On a tractor's bevel pinion shaft, one nut clamps a whole row of parts. Something must carry that clamp force from a ball bearing to a gear.

- The bearing's inner ring ends at 0 and the gear's face is at 67 mm along the shaft.
- The shaft is 34.8 mm there. The part goes on over a bearing seat of 35.02.
- The bearing's inner ring has a 46 mm land. The gear's spline grooves reach out to 40.5 mm.
- The shaft's own splines, 40 mm over their tips, also begin at 67 mm; shims chosen on assembly shift them by up to 0.5 mm either way. The nut must press on the gear and not on them, as it sets the shaft's taper bearings through the gear.
- Another gear, 273 mm over its teeth, turns on a parallel axis 160 mm away, beside the part.
- Allow 40 kN of axial force, about the pinion's tooth force at peak torque.
- It turns with the shaft in gear oil.
- Yearly need: 50.

The neighbouring gear settles the outside. Its teeth come to 160 − 136.5 = 23.5 mm from the shaft's axis, so a 45 mm sleeve passes them with 1 mm to spare.

The bore is 35.1: it slides over the 35.02 bearing seat by hand and needs no fit of its own, since the clamped faces hold it. The length is the full 67 between bearing and gear.

At the gear's end only the ring outside the spline grooves, from 40.5 to 44 where the broken edge begins, is sure to bear. That is 232 mm², so 40 kN presses at about 170 MPa, which plain C45 carries unhardened. It is a simple turned and bored tube, with 0.5 mm edges outside and no finish, as it runs in oil.

Both ends are bored out to 40.5 mm, 2 mm deep. The end face of a plain tube would start at 36.1 mm, and the ends of the shaft's splines reach out to 38. With the thinnest shim they stand 0.5 mm proud of the gear, so the nut would clamp the sleeve against the shaft itself and leave the gear and the taper bearings loose. The recess takes in the splines' 40 mm tips, with 1.5 mm of its depth to spare. Its edges are only deburred, which keeps the 232 mm² ring, and the sleeve can go on either way round.

The part in FreeCAD (millimetres):

```python
"""Pinion sleeve. The shaft's axis is z; the bearing's inner ring ends at z = -370, and the gear's face is at z = -303."""

import FreeCAD as App
import Part
from FreeCAD import Vector

PLATE_X = -395
PLATE_T = 25
GEARBOX_FRONT = PLATE_X + PLATE_T
RECESS = (40.5, 2)  # diameter and depth, at both ends: it clears the shaft's splines; its edges are only deburred

start, end = GEARBOX_FRONT, -303
outside, bore, edge = 45, 35.1, 0.5

piece = Part.makeCylinder(outside / 2, end - start, Vector(0, 0, start))
piece = piece.makeChamfer(edge, [e for e in piece.Edges if isinstance(e.Curve, Part.Circle)])
piece = piece.cut(Part.makeCylinder(bore / 2, end - start, Vector(0, 0, start)))
for z in (start, end):
    # half of its height lies outside the sleeve
    piece = piece.cut(Part.makeCylinder(RECESS[0] / 2, 2 * RECESS[1], Vector(0, 0, z - RECESS[1])))

result = piece.removeSplitter()
Part.show(result)
```
